One upright shaft carries each rotor of a toy drone. Heights are from the floor under the lower bush.

- Two sintered bronze bushes, bore 2.04 mm, at 0 to 2 mm and 9.2 to 11.2 mm. The lower one stands on a closed floor, which the shaft must not rub.
- A plastic crown wheel, bore 1.96 mm, is pressed on between the bushes. It can float 0.2 mm up and down and takes the lift.
- A plastic hub, bore 2.04 mm, covers the shaft from 12.5 mm to a closed end at 23.9 mm. A 1.2 mm screw at 22.0 mm crosses hub and shaft and carries torque and lift.
- Load: 5.1 mN m and 0.6 N of lift, at up to 7,150 rpm.
- It must not rust when the drone is stored in a damp room.

Quantity: 800,000 a year.

The bores fix the diameter at 2.0 mm: it runs with 0.04 mm of play in the bushes and presses into the wheel by the same amount. The torque is small: beside the cross hole two strips of 0.41 mm² remain, 1.55 mm apart, and carry 5.1 / (1.55 x 0.41) = 8 MPa.

Stainless steel 304 doesn't rust in damp air and comes as drawn wire of this size. A header cuts it and points both ends, so there is nothing to turn. The points are 0.35 mm long and lead the shaft into wheel, bushes and hub.

It is 23.6 mm long. The top meets the hub's closed end, which sets the hub's height. The bottom stays 0.3 mm above the floor, more than the wheel's 0.2 mm of float, so it never rubs.

A 1.25 mm hole is drilled across, 1.9 mm below the top. It lets the 1.2 mm screw pass and leaves almost 0.4 mm of steel on either side.

The model, in build123d:

```python
"""Rotor shaft, upright along z. The floor under the lower bush is at z = LOW_BUSH_Z = 33.8."""

import math
from build123d import *

WALL = 1.0
DRAFT = 1.0
PIN_SCREW = 1.2
LEG_X = 8.4
LEG_Z = 26.9
BRACE_X = 2.5
WELL_Z = LEG_Z + LEG_X - BRACE_X  # underside of the floor under the lower bush; the floor is WALL thick
LOW_BUSH_Z = WELL_Z + WALL
SHAFT_D, SHAFT_Z0, SHAFT_Z1, CROSS_Z = 2, LOW_BUSH_Z + 0.3, 57.7, 55.8


def outline(points, inset=0):
    """A sketch through corners (x, y) or (x, y, radius), drawn in by inset."""
    corners = [(Vector(p[0], p[1]), p[2] if len(p) > 2 else 0) for p in points]
    if sum(a.cross(b).Z for (a, _), (b, _) in zip(corners, corners[1:] + corners[:1])) < 0:
        corners.reverse()
    bends = []
    for k, (p, r) in enumerate(corners):
        a, b = (p - corners[k - 1][0]).normalized(), (corners[(k + 1) % len(corners)][0] - p).normalized()
        turn = math.atan2(a.cross(b).Z, a.dot(b))
        inward = Vector(-a.Y - b.Y, a.X + b.X).normalized()
        p += inward * (inset / math.cos(turn / 2))
        r = r and max(r - inset * math.copysign(1, turn), 0.2)
        run = r * abs(math.tan(turn / 2))
        bends.append((p - a * run, p + inward * math.copysign(r / math.cos(turn / 2) - r, turn), p + b * run) if r else (p,))
    edges = []
    for bend, after in zip(bends, bends[1:] + bends[:1]):
        if len(bend) > 1:
            edges.append(Edge.make_three_point_arc(*bend))
        if (after[0] - bend[-1]).length > 1e-6:
            edges.append(Edge.make_line(bend[-1], after[0]))
    return Face(Wire(edges))


def disc(d, at=(0, 0)):
    return Face(Wire.make_circle(d / 2, Plane((*at, 0))))


def pad(sketch, z0, z1, draft=DRAFT, on=Plane.XY, mode=Mode.ADD):
    """Extrudes sketches from z0 to z1 along the plane's normal; the draft draws them in toward z1."""
    faces = [on.offset(z0) * face for face in (sketch if isinstance(sketch, list) else [sketch])]
    return extrude(faces, abs(z1 - z0), dir=on.z_dir * math.copysign(1, z1 - z0), taper=draft, mode=mode)


def pocket(sketch, z0, z1, draft=DRAFT, on=Plane.XY):
    return pad(sketch, z0, z1, draft, on, Mode.SUBTRACT)


def turned(profile, axis=Axis.Z, mode=Mode.ADD):
    """Revolves a profile of (radius, z) about z, or of (x, radius) about x."""
    return revolve((Plane.XZ if axis == Axis.Z else Plane.XY) * outline(profile), axis, mode=mode)


ACROSS = Plane.XZ  # sketches of (x, z); its normal is -y


def shaft_profile():
    r = SHAFT_D / 2
    return [(0, SHAFT_Z0), (r - 0.2, SHAFT_Z0), (r, SHAFT_Z0 + 0.35), (r, SHAFT_Z1 - 0.35), (r - 0.2, SHAFT_Z1), (0, SHAFT_Z1)]


with BuildPart() as shaft:
    turned(shaft_profile())
    pocket(disc(PIN_SCREW + 0.05, (0, CROSS_Z)), -SHAFT_D, SHAFT_D, 0, ACROSS)

result = shaft.part
```
